- This plate joins the front and rear halves of a racing quadcopter's frame and carries its circuit boards.
- Datum: plate centre, underside; y runs fore and aft.
- Below: two arm plates that meet at y = 0, held by M2 screws from below at (±10.7, ±19.1). A strap 15 mm wide slides across underneath, centred on y = 0.
- Above: boards on four M2 screws at (±18.03, 0) and (0, ±18.03). The screws stand up from this plate and must not foul arms or strap.
- Sleeves 6.6 mm across stand at (±12.75, ±27).
- Load: the two front motors lift 16 N together, 74 mm ahead of the centre, and the rear two the same behind. A crash puts 30 N on one motor.
- Every gram counts. 2,000 a year, used outdoors.

Bending across the middle governs. The plate is 2 mm thick, and at y = 0 the window and two countersinks leave 18.1 mm of width, a modulus of 12.1 mm³. Flight gives 16 × 74 / 12.1 = 98 MPa and the crash push 183 MPa, before any twist. Aluminium 7075-T6, at about 470 MPa yield, has room for both.

The body is 30 mm wide and ends at y = ±23.3, 0.4 mm short of the sleeves. Only at the side screws does it widen, into two rounded points.

The board screws are countersunk from below, so their heads lie flush over the arms and the strap. The four 3.7 mm holes take press nuts for the arm screws, with at least 4.2 mm from each centre to the edge. The 16 mm window saves about 1.1 g.

Milling with the underside up cuts outline, holes and countersinks in one set-up.

CAD program (build123d, mm):

```python
"""Mid plate."""

import math
from build123d import *

M2_CLEAR = 2.2
SINK_D = 4.5  # ISO 10642 M2 head
PRESS_NUT_HOLE = 3.7
WAIST_X = 15
FRAME_X, FRAME_Y = 10.7, 19.1
STACK = 25.5  # whoop board pattern, M2, turned 45 degrees
STACK_R = STACK / math.sqrt(2)
MID_T, MID_WINDOW = 2, 16
MID_EDGE = [(WAIST_X, -23.3, 3), (WAIST_X, -8, 6), (23, 0, 3.5)]


def rounded(corners):
    """A face from (x, y, radius) corners."""
    with BuildSketch(mode=Mode.PRIVATE) as sketch:
        with BuildLine():
            Polyline([c[:2] for c in corners], close=True)
        make_face()
        for x, y, r in corners:
            if r:
                fillet(sketch.vertices().sort_by_distance((x, y, 0))[0], r)
    return sketch.sketch


def both_sides(half):
    """Corners of the +x side, followed by their mirror images."""
    return half + [(-x, y, r) for x, y, r in reversed(half) if x]


FRAME_BOLTS = [(sx * FRAME_X, sy * FRAME_Y) for sy in (-1, 1) for sx in (-1, 1)]
STACK_BOLTS = [(STACK_R, 0), (0, STACK_R), (-STACK_R, 0), (0, -STACK_R)]


def mid_outline():
    return rounded(both_sides(MID_EDGE + [(x, -y, r) for x, y, r in MID_EDGE[-2::-1]]))


with BuildPart() as part:
    extrude(mid_outline(), MID_T, dir=(0, 0, 1))
    Hole(MID_WINDOW / 2)
    with Locations(*FRAME_BOLTS):
        Hole(PRESS_NUT_HOLE / 2)
    with Locations(*[Location((x, y, 0), (180, 0, 0)) for x, y in STACK_BOLTS]):
        CounterSinkHole(M2_CLEAR / 2, SINK_D / 2, counter_sink_angle=90)

result = part.part
```
